Two free-running wheels, 26 mm across, hang under a small rented aircraft on the part asked for here, which must spring back after a landing that puts 60 N on either wheel. From the tilt axis and centre plane, the belly offers a flat seat 27.3 mm down with two 2 mm tapping screws, 10 mm to each side and 11.8 aft; the M2 axles lie 57.7 mm down and 2 forward, each clamped by a nut that bears 37.5 mm out, with the wheel's middle at 43.75. It is used indoors and on mown grass, and 3,000 are needed a year.

One strip under the belly carries both wheels, so a landing on both is largely balanced within it, and the small screws are loaded mainly when one wheel lands alone.

The worst bending is near the edge of the flat, 20 mm out: 60 N x 23.75 mm = 1,430 N mm. On a strip 12 mm wide and 1.5 thick that is 317 MPa, and at the screw holes, where 9.8 mm is left, about 400. Soft sheet such as 5052 yields near 190 and would stay bent. 7075-T6 yields near 500 and springs back.

That temper cracks in tight bends. The 90 degrees down to each leg are therefore split into 22 degrees at a 6 mm inside radius and 68 degrees at 12 mm, four and eight times the thickness.

The legs sweep forward from the screws to the axles, and taper to a round eye of 4 mm radius. At 3,000 a year, laser cutting and bending need no costly die.

The model, in CadQuery:

```python
"""Gear bow."""

import math
import cadquery as cq

CLEAR = 2.2
MAIN_AXLE = (-2, -57.7)
SHEET, SEAT_Z, LEG_X, EYE = 1.5, -27.3, 37.5, 4
BOW_Y, BOW_KNEE_Y, BOW_FLAT, BOW_SCREW_X = (5.8, 17.8), (-0.3, 10.2), 20, 10
BOW_BENDS = [(22, 6), (68, 12)]  # angle, inside radius; each leg springs back from 70 N


def bow_stations():
    """Along the middle of the bow's left half: length run, x, z and slope at the ends of each bend."""
    (first, small), (second, large) = BOW_BENDS
    small, large, a = small + SHEET / 2, large + SHEET / 2, math.radians(first)
    x, z = BOW_FLAT + small * math.sin(a), SEAT_Z - SHEET / 2 - small * (1 - math.cos(a))
    straight = (LEG_X - SHEET / 2 - large * (1 - math.sin(a)) - x) / math.cos(a)
    run, cx, cz = BOW_FLAT + small * a, x + straight * math.cos(a) - large * math.sin(a), z - straight * math.sin(a) - large * math.cos(a)
    turns = [a + math.radians(second) * k / 4 for k in range(5)]
    return [(0, 0, SEAT_Z - SHEET / 2, 0), (BOW_FLAT, BOW_FLAT, SEAT_Z - SHEET / 2, 0), (run, x, z, a),
            *((run + straight + large * (t - a), cx + large * math.sin(t), cz + large * math.cos(t), t) for t in turns)]


def bow_edges(run):
    """The y of the strip's two edges: the legs sweep forward."""
    stations = bow_stations()
    part = max(run - stations[2][0], 0) / (stations[-1][0] - stations[2][0])
    return [top + (knee - top) * part for top, knee in zip(BOW_Y, BOW_KNEE_Y)]


def leg_blade(front, back, top, axle):
    """A leg's straight end (y, z): from its full width at top down to the eye round the axle."""
    (y, z), touch = axle, []
    for corner, way in ((front, 1), (back, -1)):
        reach = math.hypot(corner - y, top - z)
        angle = math.atan2(top - z, corner - y) + way * math.acos(EYE / reach)
        touch.append((y + EYE * math.cos(angle), z + EYE * math.sin(angle)))
    return (
        cq.Workplane("YZ", origin=(LEG_X - SHEET, 0, 0))
        .moveTo(*touch[1])
        .lineTo(back, top)
        .lineTo(front, top)
        .lineTo(*touch[0])
        .threePointArc((y, z - EYE), touch[1])
        .close()
        .moveTo(y, z)
        .circle(CLEAR / 2)
        .extrude(SHEET)
    )


def face(k, off):
    """The x and z of the strip's face at station k, off its middle."""
    _, x, z, slope = stations[k]
    return x + off * math.sin(slope), z + off * math.cos(slope)


stations = bow_stations()
upper, lower = SHEET / 2, -SHEET / 2
strip = (
    cq.Workplane("XZ")
    .moveTo(*face(0, upper))
    .lineTo(*face(1, upper))
    .tangentArcPoint(face(2, upper), relative=False)
    .lineTo(*face(3, upper))
    .threePointArc(face(5, upper), face(7, upper))
    .lineTo(*face(7, lower))
    .threePointArc(face(5, lower), face(3, lower))
    .lineTo(*face(2, lower))
    .tangentArcPoint(face(1, lower), relative=False)
    .lineTo(*face(0, lower))
    .close()
    .extrude(-20)
)

frames = []
for k, station in enumerate(stations):
    front, back = bow_edges(station[0])
    corners = [(2, front), (2, back), (-2, back), (-2, front)]
    frames.append([(face(k, off)[0], y, face(k, off)[1]) for off, y in corners])
sweep = cq.Solid.makeLoft([cq.Wire.makePolygon([cq.Vector(*p) for p in frame], close=True) for frame in frames], True)

screw = cq.Workplane("XY", origin=(BOW_SCREW_X, sum(BOW_Y) / 2, -35)).circle(CLEAR / 2).extrude(15)

result = (
    strip.intersect(cq.Workplane(obj=sweep))
    .union(leg_blade(*BOW_KNEE_Y, stations[-1][2], MAIN_AXLE))
    .cut(screw)
    .mirror("YZ", union=True)
)
```
